- Closes the service opening behind the touchscreen in a robot's mast and lets out the screen's heat, about 5 W.
- Datum: middle of the opening, which is 196 x 132 mm with R5 corners.
- It lies on the outside of a flat 1.2 mm steel skin that leans 25 degrees from upright. The mast's head is 240 mm wide there.
- Fixing points: four M3 nuts in the skin, 212 mm apart across and 108 mm apart up the slope.
- No load but a hand leaning on it.
- In sight of everyone behind the robot; fingers meet its edges.
- IP20, indoors.
- Taken off with a hex key to reach the screen's plug.
- 200 a year.

A flat plate over the opening does the job, so there is nothing to bend. It is 1.2 mm DC01, laser cut and powder coated to match the mast.

At 226 x 152 mm it laps the opening by 15 mm at the sides and 10 mm above and below. The side laps hold the screws, 7 mm in from the plate's edge. The 3.8 mm holes give M3 screws some play, so the plate drops on after coating.

Twelve slots of 36 x 3 mm sit in two bands, 30 to 38 mm above and below the middle. Warm air leaves above and draws cool air in below, through about 1,270 mm² in all. At 3 mm wide they keep fingers out, as IP20 asks.

Corners are R8, and all open edges are broken by 0.3 mm.

The part in FreeCAD (millimetres):

```python
"""Mast hatch."""

import FreeCAD as App
import Part
from FreeCAD import Vector

SKIN = 1.2  # sheet gauge
EDGE_BREAK = 0.3  # on cut edges that a hand meets
HATCH = (226, 152)
HATCH_PITCH = (212, 108)
SIDES = (-1, 1)  # left, right; or lower, upper


def grid(pitch, at=(0, 0)):
    """The corners of a hole pattern; two holes if one pitch is 0."""
    return sorted({(at[0] + a * pitch[0] / 2, at[1] + b * pitch[1] / 2) for a in SIDES for b in SIDES})


def holes(points, d, reach=10):
    """Round holes that reach to both sides of a plane."""
    return [Part.makeCylinder(d / 2, 2 * reach, Vector(x, y, -reach)) for x, y in points]


def slots(points, size, reach=10):
    r = size[1] / 2
    a = size[0] / 2 - r
    outline = Part.Wire([
        Part.LineSegment(Vector(-a, -r, -reach), Vector(a, -r, -reach)).toShape(),
        Part.Arc(Vector(a, -r, -reach), Vector(a + r, 0, -reach), Vector(a, r, -reach)).toShape(),
        Part.LineSegment(Vector(a, r, -reach), Vector(-a, r, -reach)).toShape(),
        Part.Arc(Vector(-a, r, -reach), Vector(-a - r, 0, -reach), Vector(-a, -r, -reach)).toShape(),
    ])
    slot = Part.Face(outline).extrude(Vector(0, 0, 2 * reach))
    return [slot.translated(Vector(x, y, 0)) for x, y in points]


def pad(size, radius, z0, z1):
    """A rounded rectangle between two heights."""
    box = Part.makeBox(size[0], size[1], z1 - z0, Vector(-size[0] / 2, -size[1] / 2, z0))
    corners = [e for e in box.Edges if e.BoundBox.ZLength > (z1 - z0) / 2]
    return box.makeFillet(radius, corners)


def break_edges(sheet, t, size):
    """Chamfers a sheet's sides along its outline and its cut-outs, but not its round holes."""
    borders = [e for e in sheet.Edges if e.BoundBox.ZLength < t / 2 and len(e.Vertexes) == 2]
    return sheet.makeChamfer(size, borders)


edge = EDGE_BREAK

hatch = pad(HATCH, 8, 0, SKIN)
hatch = hatch.cut(holes(grid(HATCH_PITCH), 3.8))
hatch = hatch.cut(slots([(x, y) for x in (-45, 0, 45) for y in (-38, -30, 30, 38)], (36, 3)))  # vents
hatch = break_edges(hatch, SKIN, edge)

result = hatch
Part.show(result)
```
